A robot's control box is a bent hood, open at both sides. This piece closes the right side, carries a removable cover and holds the box to the deck. Datum: deck top, the robot's middle, and the middle deck screw; plus x is rearward.

- Deck threads: M6 at x = -70, 0 and 70, 260 from the middle. Foam 1.5 thick when squeezed lies on the deck there.
- Hood, 2 mm sheet, inner bend radius 3: top at 296. Its front top edge is at x = -76 and leans 11°; its back one is at x = 100 and leans 2°. The front runs on to 22 below the deck top, beyond x = -115, where the deck slopes away at 48°.
- The cover's outer face leans inward 9.5° from 280 at deck level. It is 2 thick, on foam squeezed to 2, with eight M4 screws 17 inside the hood's edges, the lowest row 22 above the deck top.
- Hands must reach the deck screws and wiring through it.
- A 250 N shove at the top. Splashes. 200 a year.

The piece is a frame: a leaning face with a large window, and a foot bent inward at its lower edge. It is 2 mm aluminium 5052, so it can be welded into the hood.

Its outer face lies 4 mm behind the cover's: 2 mm of cover and 2 mm of foam. Eight 7.1 mm holes take M4 standoffs, which stop the cover at that gap.

The window is 234 mm high, 175 mm wide below and 122 mm above. It leaves a band about 28 mm wide for the foam and lets a hand in to the deck screws, so none of those shows outside.

The foot is 30 mm wide with three 6.6 mm holes. A shove of 250 N, 286 mm up, makes 71 N m. Shared by two sides with screws 140 mm apart, that is about 255 N on an end screw.

The top corners are cut by 4 mm to clear the hood's bends. In front, the face runs down past the deck's edge to close the hood's overhang, but for a gap of about 1.5 mm over the slope, which stays open as a drain.

At each end of the foot a bend relief 2 mm wide runs about 9 mm up the face. Left open, about 7 mm of it would lie below the foam and let splashes in. Both reliefs are therefore welded shut when the frame is welded into the hood, and dressed flush before the foam goes on. The program draws them open, as they come off the brake.

The part in FreeCAD (millimetres):

```python
"""Right box side, in the robot's coordinates: z = 0 is the ground, and the brief's datum lies at x = -225, y = 0, z = 386."""

import math
import FreeCAD as App
import Part
from FreeCAD import Vector

THIN, THIN_R = 2, 3
GASKET_GAP = 1.5
COVER_GAP = 2
CLEAR = {3: 3.4, 4: 4.5, 6: 6.6, 8: 9, 10: 11}
STANDOFF_D = {3: 4.2, 4: 7.1}
DECK_Z = 386
DECK_X = 340
BOX_TOP_Z, BOX_FRONT_X, BOX_BACK_X, BOX_Y, BOX_TOE_Z = 682, -301, -125, 280, 364
BOX_FRONT_LEAN, BOX_BACK_LEAN, BOX_SIDE_LEAN = 11, 2, 9.5
BOX_FOOT_Z = DECK_Z + GASKET_GAP
BOX_FOOT_X, BOX_FOOT_Y, BOX_BOLTS_X, BOX_BOLT_Y = (-325, -124), 246, (-295, -225, -155), 260
COVER_Z, COVER_INSET, COVER_SCREW_INSET, WINDOW_INSET = 394, 3, 17, 30


def cos(angle):
    return math.cos(math.radians(angle))


def tan(angle):
    return math.tan(math.radians(angle))


def box_front(z, inset=0):
    return BOX_FRONT_X - (BOX_TOP_Z - z) * tan(BOX_FRONT_LEAN) + inset / cos(BOX_FRONT_LEAN)


def box_back(z, inset=0):
    return BOX_BACK_X + (BOX_TOP_Z - z) * tan(BOX_BACK_LEAN) - inset / cos(BOX_BACK_LEAN)


def box_half(z, inset=0):
    return BOX_Y - (z - DECK_Z) * tan(BOX_SIDE_LEAN) - inset / cos(BOX_SIDE_LEAN)


def box_plane(depth=0):
    """A placement so far behind the box's right face, with x and the way up the face as its coordinates, and z into the box."""
    plane = App.Placement(Vector(0, BOX_Y, DECK_Z), App.Rotation(Vector(1, 0, 0), 90 + BOX_SIDE_LEAN))
    return plane * App.Placement(Vector(0, 0, depth), App.Rotation())


def up_face(z):
    return (z - DECK_Z) / cos(BOX_SIDE_LEAN)


def box_corners(inset):
    """Corners of the side face, so far inside its edges."""
    low, high = COVER_Z + inset - COVER_INSET, BOX_TOP_Z - inset
    return [(box_front(low, inset), up_face(low)), (box_back(low, inset), up_face(low)), (box_back(high, inset), up_face(high)), (box_front(high, inset), up_face(high))]


def box_window(inset, radius):
    """Cutter for the window, through a sheet that lies on z = 0."""
    corners = [Vector(x, y, -THIN) for x, y in box_corners(inset)]
    window = Part.Face(Part.makePolygon(corners + corners[:1])).extrude(Vector(0, 0, 3 * THIN))
    return window.makeFillet(radius, [e for e in window.Edges if e.BoundBox.ZLength > THIN])


SCREW_CORNERS = box_corners(COVER_SCREW_INSET)
COVER_SCREWS = SCREW_CORNERS + [tuple((p + q) / 2 for p, q in zip(SCREW_CORNERS[i], SCREW_CORNERS[j])) for i, j in ((0, 1), (1, 2), (2, 3), (3, 0))]


def box_side():
    """The frame that closes one side of the hood and carries a cover; its foot is bolted to the deck."""
    depth, top_z, toe_z, corner = THIN + COVER_GAP, BOX_TOP_Z - THIN, BOX_TOE_Z + 2, THIN_R + 1
    outline = [(box_back(BOX_FOOT_Z, THIN), BOX_FOOT_Z), (box_back(top_z - corner, THIN), top_z - corner),
               (box_back(top_z, THIN) - corner, top_z), (box_front(top_z, THIN) + corner, top_z), (box_front(top_z - corner, THIN), top_z - corner),
               (box_front(toe_z, THIN), toe_z), (-DECK_X - 1, BOX_FOOT_Z)]

    # The panel is drawn flat, with its outer face on z = 0
    rise = depth * tan(BOX_SIDE_LEAN)
    heel = up_face(BOX_FOOT_Z) + rise
    angle = 90 + BOX_SIDE_LEAN
    back = (THIN_R + THIN) * tan(angle / 2)
    bend_y = heel + back
    x0, x1 = BOX_FOOT_X

    # The bend reliefs are drawn open, as they come off the brake; they are then welded shut and dressed flush
    relief_y = bend_y + THIN
    around = [(x1 + THIN, relief_y), (x1 + THIN, heel)] + [(x, up_face(z) + rise) for x, z in outline] + [(x0 - THIN, heel), (x0 - THIN, relief_y)]
    between = [(x0, relief_y), (x0, bend_y), (x1, bend_y), (x1, relief_y)]
    front_relief, back_relief = [
        Part.Arc(Vector(x, relief_y, 0), Vector(x + THIN / 2, relief_y + THIN / 2, 0), Vector(x + THIN, relief_y, 0)).toShape()
        for x in (x0 - THIN, x1)]
    edges = Part.makePolygon([Vector(x, y, 0) for x, y in around]).Edges + [front_relief]
    edges += Part.makePolygon([Vector(x, y, 0) for x, y in between]).Edges + [back_relief]
    panel = Part.Face(Part.Wire(edges)).extrude(Vector(0, 0, THIN))

    # Window and standoff holes
    panel = panel.cut(box_window(WINDOW_INSET, 12))
    for x, y in COVER_SCREWS:
        panel = panel.cut(Part.makeCylinder(STANDOFF_D[4] / 2, 3 * THIN, Vector(x, y, -THIN)))

    # Bend between panel and foot
    section = [Vector(x0, bend_y, 0), Vector(x1, bend_y, 0), Vector(x1, bend_y, THIN), Vector(x0, bend_y, THIN)]
    bend = Part.Face(Part.makePolygon(section + section[:1])).revolve(Vector(0, bend_y, THIN + THIN_R), Vector(-1, 0, 0), angle)

    # Foot, with its underside at BOX_FOOT_Z
    foot_y = box_half(BOX_FOOT_Z, depth) - back
    foot = Part.makeBox(x1 - x0, foot_y - BOX_FOOT_Y, THIN, Vector(x0, BOX_FOOT_Y, BOX_FOOT_Z))
    for x in BOX_BOLTS_X:
        foot = foot.cut(Part.makeCylinder(CLEAR[6] / 2, 3 * THIN, Vector(x, BOX_BOLT_Y, BOX_FOOT_Z - THIN)))

    plane = box_plane(depth).toMatrix()
    return panel.transformed(plane).multiFuse([bend.transformed(plane), foot]).removeSplitter()


result = box_side()
Part.show(result)
```
